Four pins carry a grid of trays that is shifted by up to 50 mm now and then, square to the pins, to set a machine's flow. Each pin stands out from a fixed steel web 6.35 mm thick, at a 16.5 mm hole; the hole's axis and the web's inner face are the datum. The web's lower edge is 26.8 mm below the axis.

The grid's flat underside passes 19 mm above the axis, from 32.9 to 71 mm out from the web. The pins must also keep the grid from wandering toward the web by more than 2 mm. Loaded, the grid weighs 3.9 kN and, being stiff, may rest on two pins only, so allow 2 kN each. Dusty and dry; 240 a year.

The underside's height sets the carrying diameter at 38 mm. This body reaches 64 mm out, which gives the grid about 30 mm to lie on.

Next to the web the pin has a 50 mm collar, nearly as large as the web's lower edge allows. It does two jobs. Its outer face stands 31.4 mm from the web, 1.5 mm short of the grid, and so guides it sideways. Its inner face takes the tilt: 2 kN at 48 mm is 96 Nm, which over the 25 mm radius pulls on the stud with 3.8 kN, only 24 MPa in an M16 thread.

The stud is 28 mm long, enough for the web and a full nut. Mild steel will do at these stresses. The pin is turned from bar, body first and then the stud, and painted with its thread masked.

The part in CadQuery (millimetres):

```python
"""Grid pin."""

import cadquery as cq

SMALL_CHANNEL = (38.1, 57.15, 4.76)
LOWER_Y = 720
GRID_Y = 649
PIN_STUD = 28
PIN_BODY, PIN_COLLAR, PIN_LENGTH = 38, 50, 64  # carries and guides the grid


def stud(length, d=16):
    """Corners of a threaded stud below z = 0."""
    return [(d - 3, -length), (d, 1.5 - length), (d, 0)]


PIN_SHOULDER = LOWER_Y - GRID_Y - SMALL_CHANNEL[0] - 1.5
GRID_PIN = stud(PIN_STUD) + [
    (PIN_COLLAR, 0),
    (PIN_COLLAR, PIN_SHOULDER),
    (PIN_BODY, PIN_SHOULDER),
    (PIN_BODY, PIN_LENGTH - 1),
    (PIN_BODY - 2, PIN_LENGTH),
]

result = (
    cq.Workplane("XZ")
    .polyline([(0, -PIN_STUD)] + [(d / 2, z) for d, z in GRID_PIN] + [(0, PIN_LENGTH)])
    .close()
    .revolve(360, (0, 0, 0), (0, 1, 0))
)
```
